The welding torch on our robot is held in a metal clamp, and its body can carry welding voltage. Nothing may flow from torch to clamp. You are designing the sleeve between the two.

Datum is the clamp's underside, heights upward. The clamp is 24 high with a Ø30 bore, slit on one side and closed by an M5 screw that pulls up to 10 kN. The torch body is Ø26 and comes in from below; its Ø34 shoulder must not touch the clamp. The body continues above the clamp.

Opposite the clamp's slit, a separate insulating key, 5 wide and 18 long, passes from clamp to torch and sets the torch's angle. Leave it a way through.

The grip has to stay firm for years with warmth from the torch, spatter, and quick robot moves. The torch weighs about 0.7 kg and drags a hose. 300 a year.

The sleeve must insulate and also pass on the clamp's grip. The screw presses on it with up to 2 × 10,000 / (30 × 24) = 28 MPa. A thermoplastic would creep under that when warm and let the torch slip. Phenolic laminate stays hard and insulates well. It is turned from rod.

Clamp and torch leave a 2 mm wall. A slit, 6 mm wide over the full length, lets the sleeve close on the torch when the screw is tightened. It also is the key's way through, with 0.5 mm free on each side, so no second opening weakens the wall.

Below the clamp is a collar, Ø36 and 3 mm thick. It keeps the torch's shoulder off the metal and fixes the height. At the top the sleeve stands 3 mm proud, so spatter and dust have a longer path to bridge. The slit is the weak spot. The key is 6 mm shorter than the clamp is high, and beyond its ends the bare torch faces the bare clamp across only 2 mm of air, where metal dust can settle and carry current. The sleeve doesn't insulate safely there by itself, so the slit and the clamp's keyway are filled with neutral-cure silicone above and below the key, out to the sleeve's ends and the collar's rim. This is done once the screw is tight, so that none gets into the grip: from above at the top, and at the bottom from the side, through the slit in the collar. The robot welds only when the silicone has cured, and each time the torch has been out of the clamp, the filling is renewed. Total length is 30 mm. Chamfers of 0.5 mm ease the torch in.

The part in CadQuery (millimetres):

```python
"""Torch bush."""

import cadquery as cq

LEAD_IN = 0.5

CLAMP_HIGH = 24
TORCH_D = 26
TORCH_BUSH, TORCH_COLLAR, BUSH_PROUD, BUSH_SLIT = 30, 36, 3, 6


def shaft(d):
    """Radius of a spigot or journal in an H7 bore of that size."""
    return d / 2 - 0.02


def broken(radius, low, high):
    """A diameter with a chamfer at each end, listed upward."""
    return [(radius - LEAD_IN, low), (radius, low + LEAD_IN), (radius, high - LEAD_IN), (radius - LEAD_IN, high)]


def through(d, low, high):
    """A bore with a lead-in at each end, listed downward."""
    return [(d / 2 + LEAD_IN, high), (d / 2, high - LEAD_IN), (d / 2, low + LEAD_IN), (d / 2 + LEAD_IN, low)]


BUSH_OUTSIDE = [*broken(TORCH_COLLAR / 2, -BUSH_PROUD, 0)[:2], (TORCH_COLLAR / 2, 0), (shaft(TORCH_BUSH), 0), *broken(shaft(TORCH_BUSH), 0, CLAMP_HIGH + BUSH_PROUD)[2:]]
BUSH_INSIDE = through(TORCH_D, -BUSH_PROUD, CLAMP_HIGH + BUSH_PROUD)

bush = cq.Workplane("XZ").polyline(BUSH_OUTSIDE + BUSH_INSIDE).close().revolve(360, (0, 0, 0), (0, 1, 0))

# The slit lets the bush close and the key through; once the clamp is tight, silicone fills it above and below the key
slit = (
    cq.Workplane("XY", origin=(-TORCH_COLLAR / 2, 0, -BUSH_PROUD))
    .rect(TORCH_COLLAR, BUSH_SLIT)
    .extrude(CLAMP_HIGH + 2 * BUSH_PROUD)
)

result = bush.cut(slit)
```
